- Carries one of two brackets that hold a splash guard and a spray bar over a robot's brush.
- Stands on a horizontal aluminium beam whose top is 20 mm deep from front to rear. The beam's frame is welded, then powder coated.
- Datum: the beam's top face and rear edge. The bracket's flat side plate, 3 mm thick, has two 5.5 mm holes, 7.5 mm ahead of the rear edge, at 21 and 55 mm up.
- Beside the plate, 12 mm is free.
- A hand leaning on the guard's front edge puts 100 N on one bracket, 170 mm ahead of the holes.
- The bracket must come off with ordinary tools.
- Spray and sun; 400 a year.

A hand on the guard gives 100 N × 170 mm = 17 N m at the post. The two holes are 34 mm apart, so each screw takes about 500 N sideways, which is easy for M5.

The post is a piece of 15 × 8 mm flat bar in 6061, sawn to 65 mm, drilled and tapped. It needs no other shaping and can be welded to the beam before coating. The 15 mm side lies fore and aft, in the direction of the bending. The section modulus is 8 × 15² / 6 = 300 mm³, so the stress at the foot is 57 MPa. That leaves room for the strength lost beside the weld.

The M5 threads go right through the 8 mm thickness, so the taps run out freely and leave ten turns of thread. The bar ends 10 mm above the upper hole's centre. The post's rear face is flush with the beam's edge.

The part in CadQuery (millimetres):

```python
"""Strap post.

Origin in the middle of its foot, on the beam's top face and 7.5 mm ahead of the beam's rear edge; x runs fore and aft, and z up.
"""

import cadquery as cq

POST, POST_SCREWS = (15, 8, 65), (21, 55)

post = (
    cq.Workplane("XY")
    .box(*POST, centered=(True, True, False))
    .faces("<Y")
    .workplane(origin=(0, 0, 0))
    .pushPoints([(0, z) for z in POST_SCREWS])
    .hole(5)  # M5
)

result = post
```
